The rotor of a small stepper motor has two toothed iron halves with an axial magnet between them, 10 mm across; each half is 5.6 mm long, and their teeth must stand exactly half a pitch apart. The sheets press on a 4.2 mm shaft seat, and a 1 mm pin, parallel to the shaft at 3.5 mm from its axis, reaches into both halves. Outside is a stator bore of 11 mm whose teeth have a 7.2° pitch; tolerances and bending can move the rotor 0.036 mm off centre. Speed is up to 1000 rpm and holding torque 0.018 N m. Plan for 640,000 sheets a year, from as few tools as possible.

One sheet serves both halves. Its 50 teeth stand a quarter pitch off the pin's hole, so a half that is turned over moves its teeth by two quarters: the half pitch of 3.6° that the motor needs. The pin's hole is 1.04 mm, so the pin alone sets the angle only roughly: 0.04 mm of play at 3.5 mm from the axis lets the halves stand up to 0.65° off. The second half must therefore be pressed on in a fixture that holds both halves by the gaps between their teeth, 3.6° apart; the press fit then keeps the angle.

The outside is 10.88 mm, which leaves a gap of 0.06 mm, more than the 0.036 mm that the rotor may wander. Gaps between teeth are 0.41 mm wide and 0.35 mm deep. The gaps suit 0.35 mm sheet of M270-35A, stamped in a progressive die, but the teeth are narrower than the sheet is thick: 0.27 mm at the tip and 0.23 mm at the root. The die must cut every other gap at one station and the rest at the next, under a stripper that holds the teeth flat, and a trial strip must show that they stay straight. The finished rotor is ground outside. The program gives finished sizes, so the die must cut the outside 0.1 mm larger and the bore 0.03 mm smaller, as stock for grinding and honing.

The bore is 4.185 mm, 0.015 mm under the shaft's seat, and is honed in the bonded half so that all 16 sheets grip alike. Between bore and pin 0.9 mm of iron remains, and 1.1 mm between pin and teeth.

The part in build123d (millimetres):

```python
"""Rotor lamination 8."""

from dataclasses import dataclass
from functools import cache
from math import cos, pi, radians, sin, tan
from build123d import *

def polar(radius, angle):
    return radius * cos(radians(angle)), radius * sin(radians(angle))


def turned(point, angle):
    (x, y), (c, s) = point, polar(1, angle)
    return x * c - y * s, x * s + y * c


def pinwheel(x, y):
    """A point and its three copies at quarter turns."""
    return [(x, y), (-y, x), (-x, -y), (y, -x)]


@dataclass(frozen=True)
class WaveWasher:
    """A split wave spring; it is sprung into its bore and clings there."""
    name: str
    outside: float
    inside: float
    strip: float
    waves: int
    fitted: float
    free: float

    @property
    def newtons(self):
        """Its force as fitted."""
        width, mean = (self.outside - self.inside) / 2, (self.outside + self.inside) / 2
        return 200000 * width * self.strip**3 * self.waves**4 * (self.free - self.fitted) / 2.4 / mean**3


@dataclass(frozen=True)
class Bearing:
    """A deep-groove ball bearing to ISO 15. Its journal is k5 and its seat H7; both are drawn at the plain size"""
    name: str
    bore: float
    outside: float
    width: float
    inner_ring: float
    shoulder: float  # a shoulder outside this diameter touches the outer ring only
    washer: float = 0  # fitted height of the wave washer behind that ring
    wave: tuple = ()  # the washer's strip, waves and free height

    @property
    def spring(self):
        strip, waves, free = self.wave
        return WaveWasher(self.name, self.outside, self.shoulder + 0.1, strip, waves, self.washer, free)


B684 = Bearing("684", 4, 9, 4, 5.6, 7.4, 0.6, (0.12, 3, 1))


@dataclass(frozen=True)
class Winding:
    """The poles of a stator with their slot liners, insulators and coils. Radial sizes are taken along a pole's middle."""
    poles: int
    bore: float
    shoe: float  # radius of the pole shoe's back
    yoke: float  # radius of the yoke's inside
    neck: float  # width of a pole
    paper: float  # thickness of the slot liners
    lane: float  # left free for the winding needle, from the slot's mouth to its end
    wall: float  # of the insulator
    crown: float  # height of the end turns over the insulator's bridges
    rim: float  # height of the insulator over the stack
    peg: float  # diameter of the pegs that locate the board
    board: float  # thickness of that board
    plastic: str = "PA6"
    on_yoke: float = 0  # how far the insulator's outer wall stands out over the yoke
    flange_room: float = 0.65  # between the bore and the insulator's flanges, for a bell's spigot or the potting's mandrel
    relief: tuple = ()  # width and depth of a notch in each side of that wall, for the solder feet of a socket
    potted: bool = False  # otherwise the insulator lies close in a bell

    @property
    def half(self):
        """Half the angle from pole to pole."""
        return 180 / self.poles

    @property
    def gate_angle(self):
        """From the insulator's first pole to its gate, which a close bell leaves room for only at a corner."""
        return 0 if self.potted else self.half

    def room(self, radius):
        """Half the width that a pole has to itself at this radius."""
        return radius * tan(radians(self.half))

    def reach(self, radius):
        """Half the width that a coil may take at this radius, beside the needle's lane."""
        return self.room(radius) - self.lane / 2 / cos(radians(self.half))

    @property
    def outside(self):
        return self.yoke + self.on_yoke

    @property
    def inner(self):
        """Where a coil begins, behind the insulator's flange."""
        return max(self.shoe + self.paper, self.bore / 2 + self.flange_room + self.wall)

    @property
    def outer(self):
        """Where it ends, at the insulator's outer wall."""
        return self.outside - self.wall

    @property
    def top(self):
        """Height of a coil over the stack."""
        return self.wall + self.crown

    def turn(self, stack):
        """Length of a mean turn."""
        side = self.reach((self.inner + self.outer) / 2) - self.neck / 2 - self.paper
        return 2 * (stack + 2 * self.wall + self.neck + 2 * self.paper) + pi * (side + self.crown) / 2

    @property
    def peg_hole(self):
        return self.peg + PEG_PLAY

    @property
    def peg_radius(self):
        return self.outside / cos(radians(self.half)) - self.wall / 2 - self.peg - BOARD_INSET


PEG_PLAY = 0.2  # of a peg in the board
BOARD_INSET = 0.4  # of a terminal board's edge from the insulator's outside
ROTOR_TEETH = 50
TOOTH_PITCH = 360 / ROTOR_TEETH
TOOTH_SHARE = 0.4  # of the pitch
ROTOR_SETBACK = 2  # from each end of the stack: the rotor clears the spigot with the wave washer pressed flat
SEAT_STEP = 0.2  # by which the rotor's seat is thicker than the journals, so that the cups pass these freely
INDEX_PLAY = 0.04  # of the index pin in the rotor's sheets


@dataclass(frozen=True)
class Frame:
    """A NEMA ICS 16 frame size: face, mounting holes and pilot are that standard's."""
    size: int
    face: float
    holes: float  # side of the square of mounting holes
    pilot: tuple  # diameter, height
    front: float  # length of the front bell
    rear: float  # length of the rear bell
    floor: float  # thickness of a bell's end wall
    seat: float  # depth of the front bearing under the face
    corner: tuple  # chamfer of the bells and of the stator; on large frames the radius of ear and body
    screw: float
    sunk: float  # depth of the screws' heads
    notch: float  # width of the lead outlet
    bearing: Bearing
    winding: Winding
    collar: float  # on the shaft, between the front bearing and the rotor
    index: tuple  # diameter of the pin that lines up the rotor's teeth, and its radius from the axis
    press: float = 0.015  # interference of the rotor's honed cups on their ground seat
    sheet: float = 0.5
    teeth: int = 6  # on a pole
    air_gap: float = 0.08
    ear: float = 0  # thickness of the mounting ears; frames with ears are screwed from the front
    ear_hole: float = 0
    flute: float = 0  # radius of the flute behind each ear
    screw_at: tuple = ()
    shoulder_core: float = 0  # width over which the cavity runs on into the shoulders beside the flutes

    @property
    def mounting(self):
        return pinwheel(self.holes / 2, self.holes / 2)

    @property
    def screws(self):
        """The through screws, seen from the front."""
        return pinwheel(*self.screw_at) if self.ear else self.mounting

    @property
    def spacer(self):
        return self.front + ROTOR_SETBACK - self.seat - self.bearing.width

    @property
    def rotor_seat(self):
        return self.bearing.bore + SEAT_STEP

    @property
    def rear_seat(self):
        return self.rear - self.front + self.seat - self.bearing.washer

    @property
    def tooth_depth(self):
        return round(max(self.sheet, self.winding.bore / 40), 2)


NEMA_8 = Frame(8, 20.3, 16, (15, 1.5), 5.5, 6, 1.4, 1.5, (1.5, 1.5), 2, 1.6, 9.6, B684, Winding(8, 11, 6.2, 8.7, 1.6, 0.13, 0.9, 0.6, 1.7, 3, 0.7, 0.8, flange_room=0.5, relief=(4.2, 0.6)), 5.2, (1, 3.5), sheet=0.35, teeth=5, air_gap=0.06)


def outline(points, plane=Plane.XY):
    with BuildSketch(plane) as sketch:
        with BuildLine():
            Polyline(*points, close=True)
        make_face()
    return sketch.sketch


def tooth_slot(radius, depth, angle):
    """The gap between two teeth whose tips lie on this radius; a negative depth cuts inward."""
    half = pi * radius / ROTOR_TEETH * (1 - TOOTH_SHARE)
    mouth = radius - depth
    return [turned(p, angle) for p in ((mouth, -half), (radius + depth, -half), (radius + depth, half), (mouth, half))]


def rotor_radius(f):
    return f.winding.bore / 2 - f.air_gap


def rotor_slots(f):
    """The teeth stand a quarter of a pitch off the index hole, so that a cup which is turned over stands half a pitch from the others."""
    return [tooth_slot(rotor_radius(f), -f.tooth_depth, (k + 0.25) * TOOTH_PITCH) for k in range(ROTOR_TEETH)]


@cache
def make_rotor_lamination(f):
    with BuildPart() as part:
        with BuildSketch():
            Circle(rotor_radius(f))
            Circle((f.rotor_seat - f.press) / 2, mode=Mode.SUBTRACT)
            with Locations((0, f.index[1])):
                Circle((f.index[0] + INDEX_PLAY) / 2, mode=Mode.SUBTRACT)
            add([outline(slot) for slot in rotor_slots(f)], mode=Mode.SUBTRACT)
        extrude(amount=f.sheet)
    return part.part


result = make_rotor_lamination(NEMA_8)
```
